Four of these beams carry the rotors of a folding spray drone, two rotors each; that makes 20,000 a year. All stations are from the body's centre.

Inboard, a clamp with a 35 mm round bore grips the beam from 91 to 133 mm, and 4.1 mm pegs enter it from above and below at 112 mm. Outboard, it is bonded into a fork whose 35 mm socket opens at 329 mm and ends at 368 mm; two M3 screws come in from the top at 337 and 354 mm. A cable bush with a 1.5 mm flange sits on each end, the outer one against the socket's floor. Keep the space up to 86 mm free for boards and leads.

Two motor leads of 7.2 mm and cooling air pass through. Each rotor lifts with up to 50 N, 700 mm out and 290 mm to its side of the beam; either may stop. Weight matters, cost more so. It gets rain and spray.

Round neighbours and a hollow way for leads and air make this a plain tube. Stock aluminium 6061-T6 of 35 × 1 mm, sawn, drilled in a jig and anodised, is much cheaper than carbon.

The length is 278.5 mm, from 88 to 366.5 mm, which leaves 1.5 mm for the bush's flange at each end.

Bending is worst at the peg holes. Two rotors give 100 N × 588 mm = 59 N m there; with the holes taken off, the section has 744 mm³, so 79 MPa, even if the clamp relieves nothing. The alloy yields at about 275 MPa. One stopped rotor adds 14.5 N m of twist, about 8 MPa. A 2 mm wall would nearly double the 80 g for strength that isn't needed.

The peg holes are 4.2 mm, through both walls, 24 mm from the inner end. The two 3.1 mm screw holes go through the top wall only.

The part in CadQuery (millimetres):

```python
"""Inner tube. x = 0 is its inner end, 88 mm from the body's centre; x points outward and z up."""

import cadquery as cq

FORK_R = 384
INNER_D = 35
TUBE_WALL = 1
INNER_START = 88
BUSH_FLANGE = 1.5
SOCKET_END = -16
FORK_SCREWS = (-47, -30)
PEG_R = 112

INNER_L = FORK_R + SOCKET_END - BUSH_FLANGE - INNER_START

tube = (
    cq.Workplane("YZ")
    .circle(INNER_D / 2)
    .circle(INNER_D / 2 - TUBE_WALL)
    .extrude(INNER_L)
)

# for the clamp's pegs
peg_holes = (
    cq.Workplane("XY")
    .center(PEG_R - INNER_START, 0)
    .circle(4.2 / 2)
    .extrude(INNER_D, both=True)
)

screw_holes = (
    cq.Workplane("XY")
    .pushPoints([(FORK_R + x - INNER_START, 0) for x in FORK_SCREWS])
    .circle(3.1 / 2)
    .extrude(INNER_D)
)

result = tube.cut(peg_holes).cut(screw_holes)
```
